- Drives one inner leg of a walking toy; one sits on each end of the crankshaft.
- Datum: the shaft's axis, distances outward from the motor's middle.
- Shaft end: a 1.45 mm steel square from 5.3 to 7.8 mm. The motor's plate ends at 5.1.
- Leg: 0.6 mm steel, from 8.4 to 9.0, with a 1.9 mm eye that must run on a circle of 1.5 mm radius. It must turn freely and stay on.
- A bought washer, 3 × 0.3 mm with a 1.1 mm bore, closes the joint.
- Ends of other shafts, 1.1 mm thick, stand 6 mm from the axis out to 7.0.
- A hand may press 50 N through the leg. Normal torque is about 1 N mm at up to 300 rpm.
- 200,000 a year.

An offset pin, a hub and a square hole in one small piece call for die casting. In zinc the pin needs no separate fitting, and its tail can still be spun over.

The disc is 6.4 mm across and 1.2 mm thick, with a 5 mm hub behind it. The hub covers the pin's full width (1.5 + 0.9 = 2.4 mm out), so it backs the pin while that is riveted. Both have 2° of draft.

The pin is 1.8 mm across, and its shoulder is 0.2 mm longer than the leg is thick. The washer seats on that shoulder, so riveting the 1 mm tail cannot pinch the leg. At 50 N the pin's root sees 50 × 0.4 = 20 N mm, about 35 MPa.

The square hole is 1.5 mm wide and 2.5 mm deep, with a countersunk mouth. Four ribs in it stand 1.36 mm apart, and the shaft crushes them by 0.09 mm. That gives a tight press without a close casting tolerance. The floor of the hole stops the shaft.

The part in FreeCAD (millimetres):

```python
"""Crank. z = 0 is the face of the hub; the pin stands on +x. The shaft bottoms in the square hole."""

import math

import FreeCAD as App
import Part
from FreeCAD import Vector

SLOT_X = 8.7
PLATE, PLATE_IN = 0.5, 4.6
PLATE_OUT = PLATE_IN + PLATE
PLAY, END_PLAY = 0.1, 0.2  # of pivots in their holes; at each shoulder of a shaft
LEAD_IN, EDGE_BREAK = 0.3, 0.1
THROW, CRANK_SQUARE, CRANK_GRIP, CRANK_SEAT = 1.5, 1.45, 0.09, 2.5
CRANK_RIB_R = 0.25  # ribs in the square hole, which the shaft crushes by CRANK_GRIP
CRANK_D, CRANK_DISC, CRANK_HUB_D, CRANK_DRAFT = 6.4, 1.2, 5, 2  # the hub backs the pin while that is riveted
PIN_D, PIN_TAIL_D, PEEN_D, PEEN = 1.8, 1, 1.6, 0.35
LEG_WASHER_T = 0.3
LEG_T = 0.6
LEG_IN, LEG_OUT = SLOT_X - LEG_T / 2 - PLAY, SLOT_X + LEG_T / 2 + PLAY  # faces between which a leg runs
CRANK_X = PLATE_OUT + END_PLAY


def turned(profile):
    """A round piece from its half section, corners (r, z)."""
    points = [Vector(r, 0, z) for r, z in profile]
    section = Part.Face(Part.makePolygon(points + points[:1]))
    return section.revolve(Vector(0, 0, 0), Vector(0, 0, 1), 360)


def rivet_tail(z, d, head_d, head, riveted):
    """Corners of a tail, d across, from the face z that it is riveted over to the axis."""
    if riveted:
        return [(d / 2, z), (head_d / 2, z), (head_d / 2, z + head), (0, z + head)]
    end = z + head * (head_d / d) ** 2
    return [(d / 2, end - d / 4), (d / 4, end + d / 8), (0, end + d / 8)]


def leg_pin(peened):
    """Half section of a pin that a leg runs on, from the leg's inner face outward."""
    r = PIN_D / 2
    return [(r, LEG_IN), (r, LEG_OUT - EDGE_BREAK), (r - EDGE_BREAK, LEG_OUT), (PIN_TAIL_D / 2, LEG_OUT), *rivet_tail(LEG_OUT + LEG_WASHER_T, PIN_TAIL_D, PEEN_D, PEEN, peened)]


peened = True

face = LEG_IN - CRANK_X
hub_h = face - CRANK_DISC
draft = math.tan(math.radians(CRANK_DRAFT))

disc = Part.makeCone(CRANK_D / 2, CRANK_D / 2 - CRANK_DISC * draft, CRANK_DISC, Vector(0, 0, hub_h))
hub = Part.makeCone(CRANK_HUB_D / 2 - hub_h * draft, CRANK_HUB_D / 2, hub_h)
part = disc.fuse(hub).removeSplitter()

side = CRANK_SQUARE + PLAY / 2
hole = Part.makeBox(side, side, CRANK_SEAT, Vector(-side / 2, -side / 2, 0))
rib_x = (CRANK_SQUARE - CRANK_GRIP) / 2 + CRANK_RIB_R
for x, y in [(rib_x, 0), (0, rib_x), (-rib_x, 0), (0, -rib_x)]:
    hole = hole.cut(Part.makeCylinder(CRANK_RIB_R, CRANK_SEAT, Vector(x, y, 0)))
part = part.cut(hole)
part = part.cut(Part.makeCone(CRANK_SQUARE / 2 + LEAD_IN, CRANK_SQUARE / 2 - LEAD_IN, 2 * LEAD_IN))

pin = turned([(0, LEG_IN), *leg_pin(peened)]).translated(Vector(THROW, 0, -CRANK_X))
part = part.fuse(pin).removeSplitter()

result = part
Part.show(result)
```
